- Closes one side of a cabinet's lower half. Two per cabinet, 40 a year.
- The opening between two posts and two rails is 760 mm wide and 610 mm high. Datum: its middle, on the frame's outer plane.
- The frame is 45 mm deep. The panel should lie flush with the outer plane.
- Each post has three M5 threads in the face that looks into the opening, at heights -220, 0 and +220 mm, 22.5 mm behind the outer plane.
- Foam strips 2 mm thick and 24 mm wide fill the joint at each post.
- Nothing may show or be undone from outside; screws are driven from inside the cabinet.
- Load: a person leaning on it, and cleaning with wet cloths.

With the threads in the posts' inner faces, the panel needs side flanges that reach back to them. It becomes a shallow tray: 1.5 mm DC01, laser-cut, folded on four sides and powder-coated. The outside stays free of holes.

The face is 756 x 606 mm, which leaves 2 mm all round. At the posts that is the foam's thickness; at the rails it takes up the scatter of a welded frame.

The two upright flanges are 35 mm deep, so the holes 22.5 mm back still have almost 10 mm of metal to the edge, and the flange stays within the 45 mm frame. Each has three 5.5 mm holes for M5. Top and bottom flanges carry no screws. They are 14 mm deep, enough to stiffen the long edges against a leaning shoulder.

CAD program (OpenSCAD, mm):

```openscad
// Base panel.

$fn = 96;

DEPTH = 850;
TUBE = 45;
FLOOR_GAP = 50;
BASE_TOP = 750;
SKIN = 1.5;
OUT_Y = DEPTH / 2;
IN_Y = OUT_Y - TUBE;
SILL = FLOOR_GAP + TUBE;
DOOR_HEAD = BASE_TOP - TUBE;
PANEL_FLANGE = 35;
PANEL_GAP = 2;
PANEL_SCREWS = [-220, 0, 220];
SIDES = [-1, 1];
CLEAR_5 = 5.5;  // clearance hole for M5
eps = 0.01;

// A rectangle standing on y = 0, with its lower corners rounded.
module trough(w, h, r) {
    hull() {
        for (s = SIDES)
            translate([s * (w / 2 - r), r]) circle(r);
        translate([-w / 2, r]) square([w, h - r]);
    }
}

// The section of a sheet with both edges bent up, inside radius t.
module channel(w, high, t) {
    difference() {
        trough(w, high, 2 * t);
        translate([0, t]) trough(w - 2 * t, high - t + eps, t);
    }
}

// A panel, outer face on z = 0, with flanges of these outside heights on its x and y edges.
module tray(w, h, t, flanges) {
    rotate([90, 0, 0])
        linear_extrude(h - 4 * t, center = true)
            channel(w, flanges[0], t);
    rotate([90, 0, 90])
        linear_extrude(w - 4 * t, center = true)
            channel(h, flanges[1], t);
}

module side_panel(w, h) {
    difference() {
        tray(w, h, SKIN, [PANEL_FLANGE, 14]);
        for (s = SIDES, y = PANEL_SCREWS)
            translate([s * w / 2, y, TUBE / 2])
                rotate([0, -s * 90, 0])
                    translate([0, 0, -eps])
                        cylinder(d = CLEAR_5, h = SKIN + 2 * eps);
    }
}

side_panel(2 * IN_Y - 2 * PANEL_GAP, DOOR_HEAD - SILL - 2 * PANEL_GAP);
```
